Floor of a tethered drone's body; it holds the supply socket and lets cooling air out. Datum: the tether eye's axis, at the seam with the frame above; x forward, z up.
- Seam: 83 mm wide, from an open tail at x = -73.5 to 56.
- Standoffs with M3 threads end at z = 5.5, at (-35, ±33) and (14, ±33).
- The tether eye, 12 mm round, passes at the datum. It hangs on the frame and takes the tether's pull.
- Socket at x = 40: 17 mm thread 8 long, a flat 7.1 from its axis, nut 4.5 thick, mouth 10 below its seat.
- A cooler's finned duct, 42 wide, ends at z = -1.5 between x = -73.5 and -57. Air leaves it downward; the fan in front of it starts at z = 9.
- A mesh 0.25 thick with 0.3 mm openings is stuck on the pan's floor, under the duct, and covers the air's way out.
- Plugging in by hand is the only load. IP44, -20 to +50 °C.
- 500 a year.

Since the eye bypasses it, the pan can be a light moulding: PC-ABS, 2 mm thick, from a two-plate mould. A lip along the rim enters the frame above, so the seam is stepped against splashes.

Four 9 mm posts rise to the standoffs. Their screws sit deep inside, with 2 mm of plastic under each head.

The socket's hole repeats the flat with 0.15 mm of play, which stops the socket turning when its nut or the plug is tightened. The eye passes through a 12.6 mm hole without touching.

Under the cooler are three outlets 8.2 mm wide and two narrower ones at the sides. Only the mesh over them keeps out a 1 mm wire, as IP44 asks, so the pan must not be fitted without it. A wall 1.4 mm thick stands just in front of the cooler and ends 0.3 mm under the fan. Without it, air would leave the fins forward, back into the body.

Four hollow bumpers reach 11.5 mm below the floor, and each has a drain at its lowest point, a slot 0.9 mm wide and 6 mm long. A round 2 mm drain would miss IP44, for a 1 mm wire passes it. The slot keeps that wire out, and its 5 mm² still exceed the round hole's 3 mm².

CAD program (FreeCAD, mm):

```python
"""Belly pan. Heights count from the aircraft's soles: the brief's datum is at x = 0, y = 0, z = 58."""

import math
import FreeCAD as App
import Part
from FreeCAD import Vector

SIDES = (1, -1)
DRAFT = 1
CLEAR = {2: 2.4, 2.2: 2.6, 2.5: 2.9, 3: 3.4}
REBATE = 1.3
BUMPER_Z = 42.5
BELLY_Z = 54
PAN_Z = 58
TAIL_X = -73.5
BELLY_X = 56.5
BELLY = ((-90, 41.8, 2), (BELLY_X - 0.4, 41.7, 7))
BUMPERS, BUMPER_Y = (-56, 36.5), 32.5
COOLER_BASE = 3
COOLER_X = -57
DUCT_HALF = 21
COOLER_WING = 2
FAN_SIZE = 40
FAN_Z = 87
FAN_HOLES = 32
WING_X = -66.2
SHEET = 2
CHASSIS_Z = 86.5
FLANGE_X = WING_X + COOLER_WING
LONG_POST = 25
PAN_SCREWS = [(x, s * 33) for x in (-35, 14) for s in SIDES]
SOCKET_X = 40
SOCKET_D = 17
SOCKET_FLAT = 7.1
ANCHOR_D = 12


def tan(degrees):
    return math.tan(math.radians(degrees))


def rounded(points, z=0):
    """A closed wire through corners (x, y, radius) at height z."""
    spots, arcs, ends = [Vector(x, y, z) for x, y, _ in points], [], []
    for k, (here, (_, _, r)) in enumerate(zip(spots, points)):
        back, on = (spots[k - 1] - here).normalize(), (spots[(k + 1) % len(spots)] - here).normalize()
        half = math.acos(back.dot(on)) / 2
        a, b = here + back * (r / math.tan(half)), here + on * (r / math.tan(half))
        ends.append((a, b))
        arcs.append([Part.Arc(a, here + (back + on).normalize() * (r / math.sin(half) - r), b).toShape()] if r else [])
    return Part.Wire([e for k, arc in enumerate(arcs) for e in (*arc, Part.makeLine(ends[k][1], ends[(k + 1) % len(ends)][0]))])


def whole(half):
    """Half an outline and its mirror image across x, anticlockwise."""
    return [(x, -y, r) for x, y, r in half] + [c for c in half[::-1] if c[1]]


def plan(half, z, inset=0):
    """The outline at height z, with every edge moved in by inset."""
    corners, moved = whole(half), []
    spots = [Vector(x, y, 0) for x, y, _ in corners]
    for k, here in enumerate(spots):
        a, b = (here - spots[k - 1]).normalize(), (spots[(k + 1) % len(spots)] - here).normalize()
        spot, r = here + Vector(-a.y - b.y, a.x + b.x, 0) * (inset / (1 + a.dot(b))), corners[k][2]
        moved.append((spot.x, spot.y, r and max(r - math.copysign(1, a.cross(b).z) * inset, 0.4)))
    return rounded(moved, z)


def walls(half, z0, z1, inset=0, draft=0):
    """A prism on an outline; it narrows from z0 toward z1."""
    return Part.makeLoft([plan(half, z0, inset), plan(half, z1, inset + abs(z1 - z0) * tan(draft))], True, True)


def slab(xs, ys, zs, r=0, draft=0):
    """A block with upright corners rounded; it narrows from the first z toward the second."""
    (x0, x1), (y0, y1) = sorted(xs), sorted(ys)
    block = walls(((x0, (y1 - y0) / 2, r), (x1, (y1 - y0) / 2, r)), *zs, draft=draft)
    return block.translated(Vector(0, (y0 + y1) / 2, 0))


def rod(d, zs, at=(0, 0), draft=0):
    """A round boss or hole; it narrows from the first z toward the second."""
    height, base, way = abs(zs[1] - zs[0]), Vector(*at, zs[0]), Vector(0, 0, math.copysign(1, zs[1] - zs[0]))
    if draft:
        return Part.makeCone(d / 2, d / 2 - height * tan(draft), height, base, way)
    return Part.makeCylinder(d / 2, height, base, way)


def open_tail():
    return Part.makeBox(TAIL_X + 0.1 + 100, 120, 90, Vector(-100, -60, 30))


def pan_body(wall=0):
    rows = ((PAN_Z + 2 * bool(wall), 0.27), (BELLY_Z + 1.5 + 0.7 * wall, 0.4), (BELLY_Z + wall, 1.9 - 0.4 * wall))
    shapes = [Part.makeLoft([plan(BELLY, z, k + wall) for z, k in rows], True, True)]
    for x in BUMPERS:
        rings = [plan(((x - a, b, r), (x + a, b, r)), z, wall) for z, a, b, r in ((BELLY_Z + 1 + wall, 17, 6.6, 5), (51, 14.5, 5.8, 4.5), (46.5, 13.2, 5.2, 4), (BUMPER_Z + wall, 11.5, 4.4, 3.6))]
        bumper = Part.makeLoft(rings, True, False, False, 8)
        shapes += [bumper.translated(Vector(0, s * BUMPER_Y, 0)) for s in SIDES]
    return shapes[0].fuse(shapes[1:]).removeSplitter()


PAN_POST, PAN_WALL = CHASSIS_Z + SHEET - LONG_POST, 2


def pan_recesses():
    return [rod(6.2, (PAN_POST - 2, BELLY_Z - 1), at, -DRAFT) for at in PAN_SCREWS]


def socket_barrel(zs, play=0):
    return rod(SOCKET_D + 2 * play, zs).common(slab((-SOCKET_D, SOCKET_FLAT + play), (-SOCKET_D, SOCKET_D), zs))


pan = pan_body()
pan = pan.fuse(walls(BELLY, PAN_Z - 0.5, PAN_Z + REBATE, 1.5)).removeSplitter()
pan = pan.cut(pan_body(PAN_WALL))
pan = pan.cut(open_tail())
pan = pan.fuse([rod(9, (PAN_POST, BELLY_Z + 0.5), at, -DRAFT) for at in PAN_SCREWS]).removeSplitter()
pan = pan.fuse(slab((COOLER_X + 0.2, COOLER_X + 1.6), (-DUCT_HALF, DUCT_HALF), (BELLY_Z + 1, FAN_Z - FAN_SIZE / 2 - 0.3), draft=0.6)).removeSplitter()  # shuts the cooler's fins under the fan
outlet = slab((TAIL_X + COOLER_BASE, COOLER_X - 1.2), (-4.1, 4.1), (BELLY_Z - 1, PAN_Z), 1)
pan = pan.cut([outlet.translated(Vector(0, y, 0)) for y in (-9.4, 0, 9.4)])  # the fan's outlet
pan = pan.cut([slab((FLANGE_X, COOLER_X - 1.2), (s * FAN_HOLES / 2, s * (DUCT_HALF - 0.6)), (BELLY_Z - 1, PAN_Z), 1) for s in SIDES])
pan = pan.cut(pan_recesses())
pan = pan.cut([rod(CLEAR[3], (BELLY_Z, PAN_POST), at) for at in PAN_SCREWS])
pan = pan.cut(socket_barrel((BELLY_Z - 1, PAN_Z), 0.15).translated(Vector(SOCKET_X, 0, 0)))  # cut-out for an SP17 socket
pan = pan.cut(rod(ANCHOR_D + 0.6, (BELLY_Z - 1, PAN_Z)))
pan = pan.cut([slab((x - 3, x + 3), (s * BUMPER_Y - 0.45, s * BUMPER_Y + 0.45), (BUMPER_Z - 1, BELLY_Z), 0.4) for x in BUMPERS for s in SIDES])  # drains, too narrow for a 1 mm wire

result = pan.removeSplitter()
Part.show(result)
```
